Please design the arm that lets a scrubber's squeegee swing 30 degrees each way behind it. The datum is the swing pivot, x right, y aft, z up from the floor.

- Pivot: a 14 mm collar at 0, 0. A second fixed 14 mm collar at 0, 80 is there to limit the swing. Both carry the arm on 30 mm flanges, whose tops are at z 55.4.
- Above: a slide pad with its underside at z 62, reaching back to y 102.
- Below: the squeegee's plate, top at z 56, with M6 threads at ±65, 243 for hand knobs. A 40 mm suction tube rises from it at 0, 249, leaning aft.
- A centring spring hooks to an M3 post at 0, 212.
- Castors beside it sweep circles of 98 mm diameter about ±148, 90, which don't swing.

The squeegee weighs about 55 N at y 230; allow threefold for jolts. If one end snags, 535 N pulls aft 290 mm off the centre line. Wet, with detergent. We build 1,500 a year.

Pad and squeegee plate leave 6 mm, and the arm uses all of it as one flat piece of stainless 304. Laser cutting makes it complete except for one tapped hole.

The 44 mm waist begins at y 126, where 55 N acts on 104 mm. That bends it with 5.7 N m / 264 mm³ = 22 MPa, or 65 in a jolt. Sheet of 3 mm would reach 260, beyond the yield of about 205. A snag at one end makes 155 N m in the arm's plane, about 80 MPa at the waist.

The waist is there for the castors. An arm kept 132 mm wide would come within about 17 mm of a castor's axis at full swing, and the castor sweeps 49.

The pivot hole is 14.4 mm. An arc slot 14.8 wide, 80 mm from the pivot, runs onto the second collar at 30 degrees, so no separate stop is needed. At the rear, a notch 52 mm wide goes round the suction tube, with a 6.6 mm knob hole on each side.

The model, in build123d:

```python
"""Swing arm."""

import math
from build123d import *

def mirrored(half):
    """A symmetric outline from its right half."""
    return [*half, *[(-p[0], *p[1:]) for p in reversed(half) if p[0]]]


UP = (0, 0, 1)
DOWN = (0, 0, -1)
RIGHT = (1, 0, 0)
STANDING = (Align.CENTER, Align.CENTER, Align.MIN)
CLEAR = {2.2: 2.5, 2.5: 2.9, 2.9: 3.4, 3: 3.4, 4: 4.5, 4.2: 4.8, 5: 5.5, 6: 6.6, 8: 9, 10: 11}  # clearance holes, ISO 273
THICK = 6
SWING_RANGE = 30
SWING_ARM_Z = 56
PAD_Z = 62
SLOT_R = 80
SPRING_POSTS = (134, 212)
COLLAR_D = 14
SWING_ARM = mirrored([(16, -22, 14), (72, 66, 22), (22, 116, 25), (22, 195, 30), (80, 228, 15), (80, 256, 8), (26, 256, 4), (26, 223, 12)])  # its waist clears the rear castors
KNOBS = [(-65, 243), (65, 243)]


def level(z):
    """Sketch in x and y; it extrudes upward."""
    return Plane.XY.offset(z)


def at(point, way=UP, x_way=None):
    """A place whose z axis points along way."""
    return Plane(point, x_way or (Vector(UP).cross(Vector(way)) if abs(Vector(way).normalized().Z) < 0.999 else RIGHT), way).location


def spots(place, points, z=0, way=UP):
    """Places at points of a face, z above it."""
    return [place * at((x, y, z), way) for x, y in points]


def outline(corners, inset=0):
    """A face inside corners (u, v) or (u, v, radius), its edges moved in by inset."""
    points = [Vector(*c[:2]) for c in corners]
    hand = math.copysign(1, sum(a.cross(b).Z for a, b in zip(points, points[1:] + points[:1])))
    turns = []
    for k, corner in enumerate(corners):
        a, b = (points[k] - points[k - 1]).normalized(), (points[(k + 1) % len(points)] - points[k]).normalized()
        tip = points[k] + Vector(UP).cross(a + b) * (hand * inset / (1 + a.dot(b)))
        bend = math.atan2(a.cross(b).Z, a.dot(b))
        radius = max(corner[2] - inset * math.copysign(1, bend * hand), 0.3) if len(corner) > 2 and corner[2] else 0
        reach = radius * math.tan(abs(bend) / 2)
        turns.append((tip - a * reach, tip + (b - a).normalized() * (radius / math.cos(bend / 2) - radius) if radius else None, tip + b * reach))
    edges = []
    for (start, middle, end), following in zip(turns, turns[1:] + turns[:1]):
        if middle is not None:
            edges.append(Edge.make_three_point_arc(start, middle, end))
        if (following[0] - end).length > 1e-6:
            edges.append(Edge.make_line(end, following[0]))
    return Face(Wire(edges))


def pegs(places, d, start, end, draft=0, mode=Mode.ADD):
    """A cylinder along each place's z; with draft it narrows from start toward end."""
    small = d / 2 - abs(end - start) * math.tan(math.radians(draft))
    with Locations(*[place * at((0, 0, start), UP if end > start else DOWN) for place in places]):
        if draft:
            Cone(d / 2, small, abs(end - start), align=STANDING, mode=mode)
        else:
            Cylinder(d / 2, abs(end - start), align=STANDING, mode=mode)


def holes(places, d, start=1, end=-14, draft=0):
    pegs(places, d, start, end, draft, Mode.SUBTRACT)


HERE = Location()

with BuildPart() as arm:
    with BuildSketch(level(SWING_ARM_Z)):
        add(outline(SWING_ARM))
        Circle(COLLAR_D / 2 + 0.2, mode=Mode.SUBTRACT)
        SlotArc(Edge.make_circle(SLOT_R, start_angle=90.2 - SWING_RANGE, end_angle=89.8 + SWING_RANGE), COLLAR_D + 0.8, mode=Mode.SUBTRACT)
    extrude(amount=THICK)
    holes(spots(HERE, KNOBS, PAD_Z), CLEAR[6])
    holes([Pos(0, SPRING_POSTS[1], PAD_Z)], 3)

result = arm.part
```
